- Needed: 30,000 a year, one for each pool robot.
- It leads water into an axial impeller and on to the outlet.
- Datum: impeller axis, at the level of the three posts that carry the part. The posts are at radius 45 mm, at 0, 90 and 180 degrees, each with a 2.3 mm hole.
- The filter lies toward 270 degrees, and most of the water comes from there.
- Impeller: 58 mm diameter, from 55 to 71.5 mm up, 2,600 rpm. It may shift sideways by 0.3 mm.
- A fixed motor tower, 50 mm in diameter, stands in the middle up to 40 mm, with a 24.4 mm boss on it up to 48 mm.
- Two ribs on the floor run out from the tower at 68 and 112 degrees, up to 13 mm high.
- Outlet: a 60 mm hole in a wall whose underside is 77 mm up.
- Flow about 16 m³/h of pool water, filtered to 0.25 mm.

The ring must stay close to the impeller without touching it, and let water in from all round. Its bore is 60.6 mm at the foot of the blades and 60 mm at the top. That leaves at least 1.1 mm round the 58 mm impeller, against 0.3 mm of expected shift. The top stops 0.8 mm under the outlet wall, so little water leaks back.

Below the blades the bore opens to 65 mm as a bell mouth. This is a plain bevel of 24 degrees, which eases the water's turn, but its lower edge is not rounded, so some water still breaks away there. The bore widens on down to 75 mm, and one core therefore draws out of the whole inside.

Three legs stand on the posts, and the side toward the filter has none. Each leg is 10.5 mm wide at the foot and widens upward at 4 degrees a side, which lets the mould's halves shut cleanly round the windows. The floor ribs pass between the legs.

ABS with a 2.5 mm wall is enough, since the ring carries only water forces.

The part in CadQuery (millimetres):

```python
"""Flow guide. The ring round the impeller, with a bell mouth, on three legs."""

import math
import cadquery as cq


def tan(degrees):
    return math.tan(math.radians(degrees))


def polar(r, degrees):
    return r * math.cos(math.radians(degrees)), r * math.sin(math.radians(degrees))


WALL = 3
SHUT_OFF = 4  # lean of the edges along which a mould's halves shut on each other
SMALL_SCREW_CLEAR = 3.3
OUTLET_D = 60
GUARD_Z = 193.5
IMPELLER_Z = 169
GUIDE_Z, GUIDE_R, GUIDE_LEGS, GUIDE_FOOT_W = 114, 45, (0, 90, 180), 10.5


GUIDE_SCREWS = [polar(GUIDE_R, angle) for angle in GUIDE_LEGS]
GUIDE_TOP, BELL_Z = GUARD_Z - WALL - 0.3 - GUIDE_Z, IMPELLER_Z - 4 - GUIDE_Z
GUIDE_LINE = [(OUTLET_D / 2, GUIDE_TOP), (OUTLET_D / 2 + 0.3, BELL_Z + 5), (OUTLET_D / 2 + 2.5, BELL_Z), (GUIDE_R - 7.5, 0)]  # its inner face


def guide_leg_band(angle):
    """What the windows leave of the guide's skirt: each leg widens toward the ring."""
    height = BELL_Z + 1
    foot = GUIDE_FOOT_W / 2
    top = foot + height * tan(SHUT_OFF)
    return (
        cq.Workplane("YZ")
        .workplane(offset=GUIDE_R - 20)
        .polyline([(-foot, 0), (foot, 0), (top, height), (-top, height)])
        .close()
        .extrude(30)
        .rotate((0, 0, 0), (0, 0, 1), angle)
    )


legs = cq.Workplane("XY").workplane(offset=BELL_Z + 0.5).circle(GUIDE_R).extrude(GUIDE_TOP - BELL_Z - 0.5)
for angle in GUIDE_LEGS:
    legs = legs.union(guide_leg_band(angle))

guide = (
    cq.Workplane("XZ")
    .polyline(
        [
            *GUIDE_LINE,
            (GUIDE_R + 5, 0),
            (GUIDE_R + 5, 2.5),
            (GUIDE_R - 5.2, 2.5),
            *[(r + 2.5, z) for r, z in GUIDE_LINE[2::-1]],
        ]
    )
    .close()
    .revolve(360, (0, 0, 0), (0, 1, 0))
    .intersect(legs)
)
screw_holes = cq.Workplane("XY").pushPoints(GUIDE_SCREWS).circle(SMALL_SCREW_CLEAR / 2).extrude(5, both=True)

result = guide.cut(screw_holes)
```
